Two joints of an outdoor actuator's body must stay tight under 0.1 bar of water, from −30 to 70 °C, with some grease inside. Each joint closes metal to metal on a flat rim.

The groove, in one face only:
- 1.6 mm wide and 1.8 mm deep.
- Its outer wall runs 1.3 mm inside an outline 104 high and 57 wide at mid-height, with sides bowed to R600.
- Four screws stand at X ±20.5, 45 mm above and 46 mm below mid-height. The groove passes on their inner side, its outer wall 3.4 mm from their centres.
- Where it turns from there to the sides, top and bottom, its outer wall has a radius of 4.2 mm.

The seal is laid in by hand. Two go into each product, so 40,000 are needed a year.

The path is no circle, so a stock O-ring would have to be forced round twelve tight bends. I mould a ring to the groove's own shape in NBR, which stands grease and this range of temperature.

The section is 1.1 wide and 2.3 high. Closing the joint takes it to 1.8, a squeeze of 22%. Rubber keeps its volume, so it needs somewhere to go: the section is about 2.3 mm² in a groove of 2.9 mm², or 80% full. The 0.25 mm left on each side also lets the ring drop in without stretching.

Edges rounded to 0.5 mm make both sealing faces nearly half-round, so they press hardest along the middle. The ring is the same both ways up. The mould parts at half height, which keeps the flash off the sealing faces.

The part in build123d (millimetres):

```python
"""Housing seal. Y is up, and its zero lies 26 mm below the outline's mid-height."""

from math import sqrt
from build123d import *

WIDTH, HEIGHT, AXIS_HEIGHT = 57, 104, 26
TOP, MIDDLE = HEIGHT - AXIS_HEIGHT, HEIGHT / 2 - AXIS_HEIGHT
CROWN_R = 600
CORNER_X, CORNER_HIGH, CORNER_LOW = 20.5, 71, -20
CORNERS = [(x, y) for y in (CORNER_HIGH, CORNER_LOW) for x in (-CORNER_X, CORNER_X)]
TRACK = dict(reach=2.1, edge=5.5, least=1)  # the seals pass inside the screws
LAND = 1.3
GROOVE_W = 1.6
SEAL_W = 1.1
SEAL_H = 2.3
CUT = Mode.SUBTRACT


def crowned(inset=0):
    """The housing's section with its bowed sides, corners left sharp."""
    low, high, belly, r = inset - AXIS_HEIGHT, TOP - inset, WIDTH / 2 - inset, CROWN_R - inset
    corner = belly - r + sqrt(r**2 - (HEIGHT / 2 - inset) ** 2)
    with BuildSketch() as section:
        with BuildLine():
            ThreePointArc((corner, low), (belly, MIDDLE), (corner, high))
            Line((corner, high), (-corner, high))
            ThreePointArc((-corner, high), (-belly, MIDDLE), (-corner, low))
            Line((-corner, low), (corner, low))
        make_face()
    return section.sketch


def notched(inset, reach, edge, least):
    """The section less a channel round each corner screw."""
    with BuildSketch() as section:
        add(crowned(inset))
        with Locations(*[(x + (10 if x > 0 else -10), y + (10 if y > 0 else -10)) for x, y in CORNERS]):
            side = 20 + 2 * (reach + inset)
            RectangleRounded(side, side, reach + inset, mode=CUT)
        beyond = [v for v in section.vertices() if abs(v.X) > CORNER_X + 1 or not CORNER_LOW - 1 < v.Y < CORNER_HIGH + 1]
        fillet(beyond, max(edge - inset, least))
    return section.sketch


with BuildPart() as seal:
    with BuildSketch():
        add(notched(LAND + (GROOVE_W - SEAL_W) / 2, **TRACK))
        add(notched(LAND + (GROOVE_W + SEAL_W) / 2, **TRACK), mode=CUT)
    extrude(amount=SEAL_H)
    fillet(seal.edges().filter_by(Plane.XY), 0.5)

result = seal.part
```
